- Axle for a wheel at the end of a scissor lift table's arm. The wheel rolls a short way each time the table steps.
- Datum: the arm's face away from the wheel. The arm is 25 mm thick, with a 40 H7 bore and an M6 tapped hole 28 mm from the bore's axis.
- The wheel is 41 mm wide and runs from 25.5 to 66.5 mm. Its bronze bush has a 40 mm bore and must be greased from the arm's side.
- The wheel goes on and comes off from its outer side, with the arm's end drawn clear of the bracket described below.
- Radial load at the wheel's middle: 8.2 kN.
- A fixed bracket begins at 79 mm. At one of a table's four wheels, two optical sensors look through its 6 mm wall for the axle's end, and see nothing beyond 15 mm.
- 24 a year, in a dusty hall.

The load sits 21 mm outside the arm, so the pin bends with 8.2 kN × 21 mm = 172 N m. At 40 mm diameter that is 27 MPa, and the bush sees 5 MPa. The bore sets the size, and strength is ample.

The pin is turned from C45, then hardened and ground to 39.95 mm for a running fit. A 70 × 8 mm head seats on the arm. An M6 screw through it stops the pin turning, so wear stays in the bush. A relief under the head lets the grinding wheel run out.

The circlip groove starts at 67 mm, which leaves the wheel 0.5 mm of play on each side and lets it come off outward. The pin ends at 74 mm. That clears the bracket by 5 mm and puts the end 11 mm from the sensors.

Grease enters an M8 × 1 nipple thread in the head, follows a 7 mm bore and leaves through a 4 mm cross hole at 46.5 mm, near the bush's middle.

CAD program (build123d, mm):

```python
"""Wheel pin."""

from build123d import *

V = Vector
UP = V(0, 0, 1)
DOWN = V(0, 0, -1)
LEFT = V(-1, 0, 0)
ON_BASE = (Align.CENTER, Align.CENTER, Align.MIN)
CLEAR = {5: 5.5, 6: 6.6, 8: 9, 10: 11, 12: 13.5, 14: 15.5, 16: 18}  # clearance holes, ISO 273 medium, but M16 has 0.5 more
PIN = 40
WHEEL_W = 41
PIN_PLAY = 0.05
PIN_HEAD, PIN_RELIEF, PIN_LOCK = (70, 8), 0.6, 28
NIPPLE, GREASE_WAY = (8, 1, 8), 7  # thread, pitch, depth
ARM_T = 25


def facing(point, way):
    """A place whose z axis points along way."""
    return Plane(V(point), z_dir=way).location


def drill(d, way, depth, mouths, origin=(0, 0, 0)):
    """Holes in the piece being built, whose origin lies at origin."""
    with Locations(*[facing(V(p) - V(origin), way) for p in mouths]):
        Cylinder(d / 2, depth, align=ON_BASE, mode=Mode.SUBTRACT)


def turned(profile):
    """A solid of revolution about z through the points (diameter, z)."""
    with BuildPart() as part:
        with BuildSketch(Plane.XZ):
            with BuildLine():
                Polyline(*[(d / 2, z) for d, z in profile], close=True)
            make_face()
        revolve(axis=Axis.Z)
    return part.part


WHEEL_GRIP = ARM_T + WHEEL_W + 1
CIRCLIP_GROOVE = (37.5, 1.85)  # DIN 471, shaft 40


def pin_profile(grip, clipped=False, size=PIN, head_size=PIN_HEAD):
    """The head lies above z = 0."""
    d, (head, high), tip = size - PIN_PLAY, head_size, -grip - 7 * clipped
    groove = [(d, -grip - CIRCLIP_GROOVE[1]), (CIRCLIP_GROOVE[0], -grip - CIRCLIP_GROOVE[1]), (CIRCLIP_GROOVE[0], -grip), (d, -grip)] * clipped
    relief = [(d, -CIRCLIP_GROOVE[1]), (d - PIN_RELIEF, -CIRCLIP_GROOVE[1]), (d - PIN_RELIEF, 0)]
    return [(0, tip), (d - 3, tip), (d, tip + 1.5), *groove, *relief, (head, 0), (head, high - 1), (head - 2, high), (0, high)]


def grease_way(outlet, size=PIN, head_size=PIN_HEAD):
    """From the nipple in a pin's head to the middle of its bush."""
    drill(NIPPLE[0], DOWN, NIPPLE[2], [(0, 0, head_size[1])])
    drill(GREASE_WAY, DOWN, head_size[1] + outlet + 4, [(0, 0, head_size[1])])
    drill(4, LEFT, size / 2, [(size / 2, 0, -outlet)])


grip = WHEEL_GRIP
outlet = WHEEL_GRIP - WHEEL_W / 2
clipped = True

with BuildPart() as pin:
    add(turned(pin_profile(grip, clipped)))
    drill(CLEAR[6], UP, PIN_HEAD[1], [(PIN_LOCK, 0, 0)])
    grease_way(outlet)

result = pin.part
```
